Water leaves a pool robot's debris basket through windows in its side walls, and this screen must hold back insects and grit down to half a millimetre. Taking the lower front corner of the first window as datum, in mm aft and up, the windows of one polypropylene wall are three of 44 x 52 starting at 0, 52 and 104; one from 224 to 277, 37 to 60 up; and one from 289 to 358, −2 to 16.5 up. The inside of the wall is free from −4.2 to 63 up, but aft of 282 a door and its keepers close it down to 19. Two walls to a basket make 40,000 a year, used in sun and chlorinated or salt water.

Five separate patches would mean five pieces to place and weld on each wall, so one cloth covers all the windows. It is 362.5 mm long and 66.5 mm high, and steps down to 22.5 mm high aft of 279.5 mm, where it passes under the door with 0.5 mm to spare. It laps the outer edges of the windows by at least 2 mm for the weld.

The cloth is woven polypropylene, 0.3 mm thick, because it fuses to a polypropylene wall under a hot tool with no glue to fail in chlorine. It must be a UV-stabilised grade, as plain polypropylene thread this fine goes brittle in the sun. A 40 mesh weave has openings of about 0.43 mm, just under the half millimetre asked.

A steel-rule die cuts the outline from the roll, with corners of 1 mm radius. The outline is flat, so the same piece turned over fits the opposite wall.

The model, in CadQuery:

```python
"""Side mesh, drawn flat: x runs aft and y up, and the lower front corner of the first window is at (-76, 50)."""

import cadquery as cq

MESH_T = 0.3
MESH_LAP = 2.5
UPPER_WINDOW = [(201, 110), (201, 101), (186, 87), (148, 87), (148, 110)]
LOW_WINDOW = (213, 282, 48, 66.5)
TUNNEL_WINDOWS = [(x, x + 44, 50, 102) for x in (-76, -24, 28)]


def side_mesh_outline():
    front, low, top, step = TUNNEL_WINDOWS[0][0] - MESH_LAP, LOW_WINDOW[2] - 2, UPPER_WINDOW[0][1] + MESH_LAP, UPPER_WINDOW[0][0] + MESH_LAP
    return [(front, low), (LOW_WINDOW[1] + 2, low), (LOW_WINDOW[1] + 2, LOW_WINDOW[3] + 2), (step, LOW_WINDOW[3] + 2), (step, top), (front, top)]


points = side_mesh_outline()

cloth = cq.Workplane("XY").polyline(points).close().extrude(MESH_T).edges("|Z").fillet(1)

result = cloth
```
